We need a cover for the fan end of a small motor. It guards the fan, draws air in from behind and sends it forward between the cooling fins.

Measure from its front rim, rearward. It slides over a 99.2 mm seat that runs from -1 to 23 mm; larger fins begin ahead of that. M3 threads in the seat stand at 10 mm, at 60°, 120°, 240° and 300° from the lead exit. At 0° the leads leave radially through a grommet 15 mm wide that reaches back to 21.5 mm. The fan is 88 mm across and its blades end at 54.5 mm.

Room: 120 mm diameter, 85 mm long. Fingers must not reach the fan (IP20). Indoor use; it should match the motor, whose seat is painted black. 8,000 a year.

A plain round cup at this volume is a press part: 1.2 mm DC01, blanked, drawn and pierced. The blank is about 179 mm across for a cup of 101 mm mean diameter, a ratio of 1.8, so one draw is enough.

The outside is 102 mm, which leaves 0.2 mm a side over the seat for paint on both pieces. At 59 mm long, the end's inner face stands 3.3 mm behind the blades. The 10 mm corner radius helps the draw and still clears the fan's tips by 2.5 mm.

Air enters through 18 radial slots and 11 round holes, all 4 mm wide, about 1,700 mm² in all. That width keeps a finger out, and 2.6 mm of metal remains between the slots at their inner ends.

A notch 20 mm wide and 24 mm long, open at the rim, lets the shroud slide on past the leads. Four 3.4 mm holes take the screws.

The model, in FreeCAD:

```python
"""Fan shroud."""

import math
import FreeCAD as App
import Part
from FreeCAD import Vector

SHROUD_L, SHROUD_LAP = 59, 1


def polar(radius, angle, z=0):
    return Vector(radius * math.cos(math.radians(angle)), radius * math.sin(math.radians(angle)), z)


ROOM_D = 82.2
SHROUD_D, SHROUD_R = 102, 10
SHROUD_T = 1.2
SHROUD_SCREW_ANGLES = (60, 120, 240, 300)
SHROUD_SCREW_Z = 9
SHROUD_SCREW_CLEAR = 3.4
NOTCH_W, NOTCH_L, NOTCH_R = 20, 24, 2
VENT_COUNT, VENT_W, VENT_FROM, VENT_TO, VENT_INNER_R, VENT_INNER_COUNT = 18, 4, 19, 38, 11, 10


def shroud_cup(inset):
    """The solid within the shroud's outside (inset 0) or inside (inset one thickness)."""
    height = SHROUD_L - inset
    cup = Part.makeCylinder(SHROUD_D / 2 - inset, height)
    top = [e for e in cup.Edges if abs(e.CenterOfMass.z - height) < 1e-4]
    return cup.makeFillet(SHROUD_R - inset, top)


def vent_slot(z, depth):
    """A slot along X with round ends, from z upward."""
    r = VENT_W / 2
    a, b = Vector(VENT_FROM, -r, z), Vector(VENT_TO, -r, z)
    c, d = Vector(VENT_TO, r, z), Vector(VENT_FROM, r, z)
    outline = Part.Wire([
        Part.LineSegment(a, b).toShape(),
        Part.Arc(b, Vector(VENT_TO + r, 0, z), c).toShape(),
        Part.LineSegment(c, d).toShape(),
        Part.Arc(d, Vector(VENT_FROM - r, 0, z), a).toShape(),
    ])
    return Part.Face(outline).extrude(Vector(0, 0, depth))


VENT_HOLES = [(0, 0), *((VENT_INNER_R, a) for a in range(0, 360, 360 // VENT_INNER_COUNT))]

shroud = shroud_cup(0).cut(shroud_cup(SHROUD_T))

# Air inlet: 4 mm slots, 4.5 from the blades (ISO 13857 asks 2)
vent_z = SHROUD_L - 2 * SHROUD_T
slot = vent_slot(vent_z, 2 * SHROUD_T)
vents = [slot.rotated(Vector(0, 0, 0), Vector(0, 0, 1), i * 360 / VENT_COUNT) for i in range(VENT_COUNT)]
vents += [Part.makeCylinder(VENT_W / 2, 2 * SHROUD_T, polar(r, a, vent_z)) for r, a in VENT_HOLES]
shroud = shroud.cut(vents)

# Notch that passes the leads
notch = Part.makeBox(SHROUD_D, NOTCH_W, NOTCH_L, Vector(0, -NOTCH_W / 2, 0))
corners = [e for e in notch.Edges
           if abs(e.CenterOfMass.z - NOTCH_L) < 1e-4 and abs(e.Length - SHROUD_D) < 1e-4]
shroud = shroud.cut(notch.makeFillet(NOTCH_R, corners))

screws = [
    Part.makeCylinder(SHROUD_SCREW_CLEAR / 2, SHROUD_D - ROOM_D / 2,
                      polar(ROOM_D / 2, a, SHROUD_LAP + SHROUD_SCREW_Z), polar(1, a))
    for a in SHROUD_SCREW_ANGLES
]
shroud = shroud.cut(screws)

result = shroud.removeSplitter()
Part.show(result)
```
